A pair of these side plates carries a manipulator's wrist from its valve box. There are two arms, so four a year, all alike. The datum lies on the forearm's axis, 525 mm behind the wrist hinge; x runs ahead.

- Valve box: M8 screws at x = 155 and 265, y = −48 and −26. Hose ports at x = 177 to 246, y = −29, must stay open.
- Wrist: a 25 mm bush at (525, 0), with M5 sensor screws 26 mm before and behind.
- Wrist cylinder: a 20 mm pin at (305, 25), 17 kN shared by the pair.
- Cover: M5 at x = 175 and 355. Camera: M8 at x = 400 and 450. All at y = 0.
- Three hoses 8 mm thick cross the plate near (312, −29).

The cover leaves 65 mm each side of the axis up to x = 340, and 60 mm at 428. The jaw holds 60 kg, 433 mm beyond the hinge, and the hand weighs 20 kg. The forearm rolls 135° each way and the wrist swings 50° each way, so this weight can also pull across the plates and twist the pair. Seawater.

All the interfaces lie in one plane, so a flat plate holds them: 12 mm titanium grade 2, cut, tapped, reamed and painted. It is 120 mm deep from the valve box to x = 340, inside the cover's 65 mm each side, and narrows to 84 mm round the wrist bush.

Load and hand bend the pair with about 470 N m near x = 300. The hose hole and the cylinder's pin hole lie side by side there, and each plate still sees only about 14 MPa from that while it stands on edge. After a quarter turn of the forearm, load and hand push across the plates with 80 kg × 9.81 = 785 N, and the wrist may lean on one plate alone. 785 N × 220 mm on the 66 × 12 mm left beside the holes (1584 mm³) makes about 110 MPa. With the wrist swung 50° aside as well, the weight also twists the pair with about 225 N m. The plates' middles are 102 mm apart, so each takes 2.2 kN edgewise, one against the other. 2.2 kN × 220 mm = 485 N m on each plate is about twice its share on edge, and adds about 29 MPa. That is the worst case: about 140 MPa, half of the 275 MPa at which grade 2 yields. The pin presses its hole with 8.5 kN / (20 × 12) = 35 MPa.

A slot of 88 × 20 mm leaves the valve ports open, and a 34 mm hole passes the hoses. A second slot lies above the axis. Every plate has the camera's threads, so one piece fits all four places.

The model, in CadQuery:

```python
"""Forearm plate."""

import math
import cadquery as cq

SIDES = (-1, 1)
CLEAR = {3: 3.4, 4: 4.5, 5: 5.5, 6: 6.6, 8: 9, 10: 11, 12: 13.5, 16: 18, 20: 22}  # ISO 273, medium
PLATE = 12
PIN_D = 20
BUSH_D = 25
FOREARM = 525
SWING_ANCHOR = (305, 25)
SENSOR_PITCH, WRIST_CAMERA, HOSE_PASS = 52, [(400, 0), (450, 0)], 312
SLEEVE_SCREWS = [(175, 0), (355, 0)]
FLANGE_END = 170
ELBOW_TOP = -40
PORT_A = -29
BOX_SIDE_HOLES = [(x, y) for x in (25, 135) for y in (-48, -26)]


def belt(*circles):
    """The outline drawn tight round circles (x, y, r), taken anticlockwise."""
    runs = []
    for (ax, ay, ar), (bx, by, br) in zip(circles, (*circles[1:], circles[0])):
        dx, dy = bx - ax, by - ay
        angle = math.atan2(dy, dx) - math.acos((ar - br) / math.hypot(dx, dy))
        ox, oy = math.cos(angle), math.sin(angle)
        runs.append(((ax + ox * ar, ay + oy * ar), (bx + ox * br, by + oy * br)))
    wire = cq.Workplane("XY").moveTo(*runs[0][0])
    for (_, end), (following, _) in zip(runs, (*runs[1:], runs[0])):
        wire = wire.lineTo(*end).tangentArcPoint(following, relative=False)
    return wire.close()


def rounded(w, h, r, at):
    return cq.Workplane("XY", origin=(*at, 0)).rect(w, h).extrude(PLATE).edges("|Z").fillet(r)


def sensor_holes(x):
    return [(x + side * SENSOR_PITCH / 2, 0) for side in SIDES]


start = ELBOW_TOP + FLANGE_END
shape = belt((start + 14, 50, 10), (start + 14, -50, 10), (340, -40, 20), (FOREARM, 0, 42), (340, 40, 20))

result = (
    shape.extrude(PLATE)
    .cut(rounded(90, 26, 12, (start + 75, 26)))
    .cut(rounded(88, 20, 9, (start + 81, PORT_A)))
    .faces(">Z")
    .workplane(origin=(0, 0, PLATE))
    .pushPoints([(HOSE_PASS, PORT_A)])
    .hole(34)
    .pushPoints([(FOREARM, 0)])
    .hole(BUSH_D)
    .pushPoints([SWING_ANCHOR])
    .hole(PIN_D)
    .pushPoints([(start + x, y) for x, y in BOX_SIDE_HOLES])
    .hole(CLEAR[8])
    .pushPoints([*sensor_holes(FOREARM), *SLEEVE_SCREWS])
    .hole(5)
    .pushPoints(WRIST_CAMERA)
    .hole(8)
)
```
